Two leg joints of a motion platform stand on each corner of its welded base, and this part is their seat. Measured from the base's centre, with x out through the corner, the joints are centred at (647.4, ±141.2) mm. Each has two feet, 62 mm to either side of its centre on a line at 60° to x, which runs outward from the corner's middle. A foot is 36 mm along that line, 90 mm across it and 16 mm thick. It takes four M8 x 25 screws on 18 x 75 mm and two 6 mm dowels 48 mm apart across the line, which stand 10 mm proud. Below lie square tubes with 8 mm corner radii. Their outer faces are at x = 765 and at 573 mm from the centre, square to ±60°, and the innermost face is at x = 565. A leg pushes or pulls up to 10.2 kN, 33° from upright. Needed: 90 a year, indoors.

The feet must sit flat and true on a frame that welding has pulled about. So the outline is laser cut from S235 and welded on, and only then is the top faced to 16 mm and its holes are drilled, reamed and tapped. The four dowel holes of one joint are reamed in one set-up.

The outer edges lie 2 mm inside the tubes' faces. There the 8 mm corner radius has already dropped 2.7 mm, which leaves a groove for the weld. The inner edge is at x = 565, which just holds the innermost feet.

An M8 x 25 screw reaches 9 mm into the plate. Threads 11 mm deep take it, and the drill's point ends 15 mm down, so the holes stay blind above the closed tubes. The dowel holes are 5.98 mm for a press fit and 11 mm deep, 1 mm more than the dowel needs.

The model, in build123d:

```python
"""Deck plate."""

import math
from build123d import *

LOWER_OUT, LOWER_ALONG = 446, 490
SIDE_OUT = 573
CORNER_OUT, CORNER_IN = 765, 565
DECK_INSET, DECK_T, DECK_THREAD = 2, 16, 11  # faced after welding; its holes are blind
BLOCK_T = 36
BLOCK_SCREWS = [(x, y) for x in (-9, 9) for y in (-37.5, 37.5)]
BLOCK_DOWELS = [(0, -24), (0, 24)]
DOWEL_DEEP = 10
DOWEL_DRILL = 5.8
DOWEL_SEAT = 5.98
LOWER_SEAT = 44
METRIC = {4: (0.7, 3.3, 4.5, 8, 4.5), 5: (0.8, 4.2, 5.5, 10, 5.5), 6: (1, 5, 6.6, 11, 6.5), 8: (1.25, 6.8, 9, 14, 8.5), 10: (1.5, 8.5, 11, 18, 10.5), 16: (2, 14, 17.5, 26, 16.5)}
HIGH = (Align.CENTER, Align.CENTER, Align.MAX)
SIN60 = math.sin(math.radians(60))


def meets(out, other):
    """How far along a line at distance out lies its crossing with the line at distance other, 60 degrees round."""
    return (other - out / 2) / SIN60


def block_seats(seat):
    """The two pillow blocks of a joint, each with its bearing toward the middle."""
    return [Rot(0, 0, turn) * Pos(seat + BLOCK_T / 2, 0) for turn in (0, 180)]


def seat_holes(joints, seat):
    """Screw and dowel positions under the pillow blocks of these joints."""
    blocks = [joint * block for joint in joints for block in block_seats(seat)]
    flat = lambda at: (at.position.X, at.position.Y)
    return [[flat(block * Pos(*p)) for block in blocks for p in holes] for holes in (BLOCK_SCREWS, BLOCK_DOWELS)]


DECK_SCREWS, DECK_DOWELS = seat_holes([Rot(0, 0, -60 * hand) * Pos(LOWER_OUT, hand * LOWER_ALONG) for hand in (1, -1)], LOWER_SEAT)


def tapped(d, deep, spare=3):
    """Blind tapped holes at the current locations, drilled spare pitches deeper."""
    pitch, core = METRIC[d][:2]
    Hole(d / 2, deep)
    Hole(core / 2, deep + spare * pitch)
    with Locations((0, 0, -deep - spare * pitch)):
        Cone(0, core / 2, 0.3 * core, align=HIGH, mode=Mode.SUBTRACT)


def dowel_holes(d):
    """Blind reamed holes at the current locations, 1 deeper than the dowel and drilled 1 deeper still."""
    Hole(d / 2, DOWEL_DEEP + 1)
    Hole(DOWEL_DRILL / 2, DOWEL_DEEP + 2)
    with Locations((0, 0, -DOWEL_DEEP - 2)):
        Cone(0, DOWEL_DRILL / 2, 0.3 * DOWEL_DRILL, align=HIGH, mode=Mode.SUBTRACT)


def corner_outline(inner, outer, side):
    return (inner, -meets(inner, side)), (outer, -meets(outer, side)), (outer, meets(outer, side)), (inner, meets(inner, side))


with BuildPart() as deck:
    with BuildSketch() as outline:
        Polygon(*corner_outline(CORNER_IN, CORNER_OUT - DECK_INSET, SIDE_OUT - DECK_INSET), align=None)
        fillet(outline.vertices(), DECK_INSET)
    extrude(amount=DECK_T)
    with Locations(*[(x, y, DECK_T) for x, y in DECK_SCREWS]):
        tapped(8, DECK_THREAD, 1.6)
    with Locations(*[(x, y, DECK_T) for x, y in DECK_DOWELS]):
        dowel_holes(DOWEL_SEAT)

result = deck.part
```
